The rotating drive of a grapple sits in a welded steel box. This part closes the box's upper rim and takes the bolted coupler adapter.

Requirements, measured from the turning axis:
1. The walls below are 6 mm thick. Their outer corners in plan lie at (-152, ±85), (-125, ±138), (125, ±138) and (177, ±84) mm. On the left, two 8 mm gussets at y = ±76 prop this part's overhang; each is welded to the wall over a height of 28 mm.
2. The adapter has twelve M14 bolts: at x = ±47 and ±141 with y = ±160, and at x = ±197 with y = ±55. Their nuts are below, on washers 24 mm across.
3. Motor and oil union go in from above after welding. They reach from x = -98 to 161 and 95 mm to front and back.
4. It carries a 15 kN push, an 8 kN hanging load and a tilting moment of 1.5 kNm.
5. The joint face must be true after welding.
6. 300 a year.

This is a ring of plate: bolts outside the walls, a large opening inside. I plasma-cut it from 20 mm S355 and drill the bolt holes only after welding, so that heat can't shift the pattern. The weld also pulls the joint face out of true, and late drilling doesn't mend that, so I have the face milled flat before drilling. That takes up to 1 mm of the 20 mm plate, and the part is drawn at the 19 mm that remain.

The outside is a rectangle of 428 × 360 mm with its corners cut off. That leaves 17 to 20 mm from each bolt's centre to the nearest straight edge. The holes are 15.5 mm for M14.

The opening follows the walls, 12 mm inside their outer face. It measures 305 × 252 mm, which passes the motor and union. It also leaves 6 mm of plate inside the wall as a ledge for the weld.

Bolts stand 20 mm from the wall on the right but 45 mm on the left. Hanging load and tilting pull 8 / 12 + 1,500 / (2 × 394) = 2.6 kN on an end bolt. Doubled for shocks, 5.2 kN at the longer lever gives 234 Nm. Over a strip 100 mm wide, the milled 19 mm plate sees 39 MPa. The 6 mm wall can't take that moment alone: a strip as wide would see 390 MPa, and S355 yields at 355. The gussets must carry it. Each is 8 mm thick and 28 mm high at the wall, and sees 224 MPa.

The part in FreeCAD (millimetres):

```python
"""Head flange."""

import FreeCAD as App
import Part
from FreeCAD import Vector


def corners(x, y, about=(0, 0)):
    return [(about[0] + i * x, about[1] + j * y) for i, j in ((1, 1), (-1, 1), (-1, -1), (1, -1))]


def row(pitch, count):
    return [pitch * (k - (count - 1) / 2) for k in range(count)]


WALL_T = 6
BEND_R = 12
HEAD_PLAN = [(-152, -85), (-125, -138), (125, -138), (177, -84)]  # the front half, from the left
FLANGE_T = 19  # 20 mm plate, its joint face milled true after welding
FLANGE_LIP = 12
FLANGE_PLAN = [(214, 128), (162, 180)]
FLANGE_BOLTS = [(x, y) for y in (-160, 160) for x in row(94, 4)] + corners(197, 55)
FLANGE_HOLE = 15.5


def polygon_face(points):
    return Part.Face(Part.makePolygon([Vector(x, y, 0) for x, y in points + points[:1]]))


def rounded_plate(face, radius):
    plate = face.extrude(Vector(0, 0, FLANGE_T))
    upright = [e for e in plate.Edges if e.BoundBox.ZLength > FLANGE_T / 2]
    return plate.makeFillet(radius, upright)


def head_opening(inset):
    outline = polygon_face(HEAD_PLAN + [(x, -y) for x, y in HEAD_PLAN[::-1]])
    outline = outline.makeOffset2D(-inset, join=2)
    return rounded_plate(outline, max(BEND_R + WALL_T - inset, BEND_R))


def flange_plate():
    half = FLANGE_PLAN + [(-x, y) for x, y in FLANGE_PLAN[::-1]]
    plate = rounded_plate(polygon_face(half + [(-x, -y) for x, y in half]), 5)
    holes = [Part.makeCylinder(FLANGE_HOLE / 2, FLANGE_T, Vector(x, y, 0)) for x, y in FLANGE_BOLTS]
    return plate.cut(holes)


flange = flange_plate().cut(head_opening(FLANGE_LIP))

result = flange
Part.show(result)
```
